This part is the lower terminal and mount of a vacuum capacitor weighing 1.6 kg. Heights run from the customer's terminal plate at 0. Six M4 screws come up through that plate on a 59.7 mm circle and are tightened to 1.5 Nm; we can't reach behind them with a spanner. At 11.5 mm the part meets the flat floor of the sealed vessel, 73 mm across. A 20 mm boss hangs from the floor's centre down to 9 mm, and a 21.3 mm cover fits over its end, from 9.9 mm down to 1.2 mm. The part centres on the boss and must clear the cover. It carries 63 A at 13.56 MHz and the vessel's heat, with the body at up to 125 °C. It joins the vessel after all furnace work is done. Keep within 80 mm across. We need 2,000 a year.

The part bridges 11.5 mm, passes current and heat, and brings its own threads. A hat drawn from 1.5 mm copper does all three, with little metal. Its flange is 71.5 mm across. The crown has a 20.1 mm hole for the boss, and the 36 mm inside clears the cover by 7 mm all round. The crown's underside, at 10 mm, clears the cover's rim by 0.1 mm, so the crown can't be thicker.

Sheet of 1.5 mm is thin for M4, so pointed punches raise a collar 1.8 mm high at each hole, from the hole's own metal. That gives 3.3 mm, of which 2.6 mm is full thread after the rounded entry. At 1.5 Nm a screw pulls about 1.5 / (0.2 × 0.004) = 1,900 N, or 58 MPa of shear over π × 4 × 2.6 mm². Drawn copper bears that while it stays hard, so the foot is soft-soldered on and never sees the furnace. The collars point up, away from the terminal face, which stays flat. The outside is silvered.

CAD program (CadQuery, mm):

```python
"""Foot."""

import cadquery as cq

BOLT_CIRCLE = 59.7
BOLTS = 6
BOLT_D = 4
FOOT_D, FOOT_H, FOOT_T = 71.5, 11.5, 1.5
FOOT_BORE, FOOT_BEND = 36, 1.5
COLLAR_D, COLLAR_TOP_D, COLLAR_H, COLLAR_ROOT = 4.9, 4.6, 1.8, 0.7
BOSS_HOLE = 20.1


def boss(d, z0, z1):
    """A cylinder on the axis of the part."""
    return cq.Workplane("XY", origin=(0, 0, z0)).circle(d / 2).extrude(z1 - z0)


def rims(part, *places):
    """The round edges at each (diameter, height)."""
    return part.edges("%CIRCLE").filter(
        lambda edge: any(
            abs(2 * edge.radius() - d) < 1e-4 and abs(edge.Center().z - z) < 1e-4
            for d, z in places
        )
    )


hat_d = FOOT_BORE + 2 * FOOT_T
foot = (
    boss(FOOT_D, 0, FOOT_T)
    .union(boss(hat_d, 0, FOOT_H))
    .cut(boss(FOOT_BORE, 0, FOOT_H - FOOT_T))
)
foot = rims(foot, (hat_d, FOOT_T), (FOOT_BORE, FOOT_H - FOOT_T)).fillet(FOOT_BEND)
foot = rims(foot, (hat_d, FOOT_H), (FOOT_BORE, 0)).fillet(FOOT_BEND + FOOT_T)
foot = foot.cut(boss(BOSS_HOLE, 0, FOOT_H))

bolts = cq.Workplane("XY").polarArray(BOLT_CIRCLE / 2, 0, 360, BOLTS)
collar = cq.Solid.makeCone(
    COLLAR_D / 2, COLLAR_TOP_D / 2, COLLAR_H, pnt=cq.Vector(0, 0, FOOT_T)
)
foot = foot.union(bolts.eachpoint(collar, useLocalCoordinates=True))
foot = foot.cut(bolts.circle(BOLT_D / 2).extrude(FOOT_T + COLLAR_H))
foot = rims(foot, (COLLAR_D, FOOT_T), (BOLT_D, 0)).fillet(COLLAR_ROOT)

result = foot
```
